A flat DC motor at 6,000 rpm needs a first gear on its shaft, to turn a 40-tooth nylon wheel of module 0.5 and 20° pressure angle, whose teeth are shifted by -0.3 module and whose axis is 12.5 mm away. Heights count from the motor's front face: the 2 mm shaft ends at 6 mm and has a flat, 0.6 mm from its axis, over the last 4 mm; the wheel's teeth lie between 3.2 and 5.2 mm, and a stop stands at 6.5 mm. The torque is 0.35 mN m in running and about 1.4 stalled, the gears are greased, and 200,000 are made a year.

At module 0.5, a centre distance of 12.5 mm and 40 teeth on the wheel leave 10 teeth here. So few teeth are undercut at the root, so they are shifted outward by 0.3 module. That thickens them, matches the wheel's opposite shift, and leaves 1.05 mm of wall between root and bore.

Stalled, the teeth carry 1.4 / 2.5 = 0.56 N, which moulded acetal bears easily, and acetal runs well against nylon. Cutting such small gears one by one would cost more than moulding them.

The pinion is 4 mm long, as long as the shaft's flat, and so overlaps the wheel's 2 mm face at both ends. Its D-shaped bore is 1.95 mm, pressed on the 2 mm shaft, and the flat carries the torque. A lead-in at the lower end starts it straight.

The part in FreeCAD (millimetres):

```python
"""Motor pinion. Its z = 0 is its lower end, 2 mm above the motor's front face."""

import FreeCAD as App
import Part
from FreeCAD import Vector
from math import acos, cos, pi, radians, sin, sqrt, tan


def polar(r, degrees):
    return Vector(r * cos(radians(degrees)), r * sin(radians(degrees)), 0)


LEAD = 0.3  # lead-in chamfer
PRESS_D = 1.95
MODULE = 0.5
PRESSURE = radians(20)
BACKLASH = 0.06
SHIFT = 0.3
PINION_N = 10
PINION_L = 4
MOTOR_FLAT = 0.6


def involute(angle):
    return tan(angle) - angle


def gear_outline(count, shift, turn=0, module=MODULE):
    """Involute teeth; one is centred turn degrees from +x."""
    pitch = module * count / 2
    base, tip, root = pitch * cos(PRESSURE), pitch + module * (1 + shift), pitch - module * (1.25 - shift)
    half = (pi / 2 + 2 * shift * tan(PRESSURE) - BACKLASH / module) / count + involute(PRESSURE)
    start = max(base, root)

    def flank(r, k, side):
        return polar(r, turn + 360 * k / count + side * (half - involute(acos(min(base / r, 1)))) * 180 / pi)

    edges = []
    for k in range(count):
        if root < base:
            edges.append(Part.LineSegment(flank(root, k, -1), flank(base, k, -1)).toShape())
        edges.append(Part.Arc(*[flank(r, k, -1) for r in (start, (start + tip) / 2, tip)]).toShape())
        edges.append(Part.Arc(flank(tip, k, -1), polar(tip, turn + 360 * k / count), flank(tip, k, 1)).toShape())
        edges.append(Part.Arc(*[flank(r, k, 1) for r in (tip, (start + tip) / 2, start)]).toShape())
        if root < base:
            edges.append(Part.LineSegment(flank(base, k, 1), flank(root, k, 1)).toShape())
        edges.append(Part.Arc(flank(root, k, 1), polar(root, turn + 360 * (k + 0.5) / count), flank(root, k + 1, -1)).toShape())
    return Part.Face(Part.Wire(edges))


def motor_bore(part, length):
    """A D-shaped bore that is pressed on a motor's shaft."""
    r = PRESS_D / 2
    x = sqrt(r**2 - MOTOR_FLAT**2)
    left, right = Vector(-x, MOTOR_FLAT, 0), Vector(x, MOTOR_FLAT, 0)
    plan = Part.Wire([
        Part.Arc(left, Vector(0, -r, 0), right).toShape(),
        Part.LineSegment(right, left).toShape(),
    ])
    bore = Part.Face(plan).extrude(Vector(0, 0, length))
    lead_in = Part.makeCone(r + LEAD, r - LEAD - 0.1, 2 * LEAD + 0.1)
    return part.cut(bore).cut(lead_in)


pinion = gear_outline(PINION_N, SHIFT).extrude(Vector(0, 0, PINION_L))
pinion = motor_bore(pinion, PINION_L)

result = pinion
Part.show(result)
```
